Each wheel of a 1 t push trolley turns on a fixed stub that stands out from an upright steel plate. The plate is 8 mm thick, with an 18 mm reamed hole, and its outer face must stay smooth. Measured inboard from the plate's inner face, the wheel's ball bearing (15 mm bore, 13 mm wide, inner ring 23.7 mm across) starts at 14 mm, and the wheel itself runs from 3 to 35.5 mm, with a 42 mm bore on the plate's side. A standard 15 x 1 mm shaft circlip holds the bearing on, in a groove 14.3 mm across and 1.1 mm wide. The wheel load is 2,452 N, up to 26 mm from the plate, and 25% more at proof. Production needs 16,000 a year for indoor use.

A nut or rivet head would spoil the smooth outer face, so the stub is welded in from the wheel's side. That calls for a weldable steel: S355, turned from bar.

The spigot is 17.94 mm across and 8 mm long, and ends flush with the plate. A 24 mm collar seats on the inner face, leaves room for a weld bead inside the wheel's bore, and spaces the bearing 14 mm out. It tapers to 22 mm at the shoulder, so it touches only the bearing's inner ring.

The seat is 14.99 mm, a sliding fit, because this ring stands still under the load. At the shoulder the moment is 2,452 x 12 mm = 29 N·m, or 89 MPa on the 15 mm section. Seat, shoulder and circlip groove are cut in one chucking, so they run true to each other. The end is chamfered and stops at 33.5 mm, 2 mm inside the wheel's face.

The model, in CadQuery:

```python
"""Axle."""

import cadquery as cq

PLATE_T = 8
CHAMFER = 0.5
BEARING_BORE = 15
BEARING_W = 13
BEARING_AT = 14  # its balls run between the load lines of flat and tapered beams
AXLE_SEAT_D = BEARING_BORE - 0.01
GROOVE_PLAY = 0.1
CLIP_AT = BEARING_AT + BEARING_W
SHAFT_T, SHAFT_GROOVE = 1, 14.3
AXLE_END = 33.5
AXLE_HOLE_D, AXLE_COLLAR_D, AXLE_SHOULDER_D = 18, 24, 22
AXLE_SPIGOT_D = AXLE_HOLE_D - 0.06

taper = (AXLE_COLLAR_D - AXLE_SHOULDER_D) / 2
groove_top = CLIP_AT + SHAFT_T + GROOVE_PLAY

result = (
    cq.Workplane("XZ")
    .polyline([
        (0, -PLATE_T),
        (AXLE_SPIGOT_D / 2, -PLATE_T),
        (AXLE_SPIGOT_D / 2, 0),
        (AXLE_COLLAR_D / 2, 0),
        (AXLE_COLLAR_D / 2, BEARING_AT - taper),
        (AXLE_SHOULDER_D / 2, BEARING_AT),
        (AXLE_SEAT_D / 2, BEARING_AT),
        (AXLE_SEAT_D / 2, CLIP_AT),
        (SHAFT_GROOVE / 2, CLIP_AT),
        (SHAFT_GROOVE / 2, groove_top),
        (AXLE_SEAT_D / 2, groove_top),
        (AXLE_SEAT_D / 2, AXLE_END - CHAMFER),
        (AXLE_SEAT_D / 2 - CHAMFER, AXLE_END),
        (0, AXLE_END),
    ])
    .close()
    .revolve(360, (0, 0, 0), (0, 1, 0))
)
```
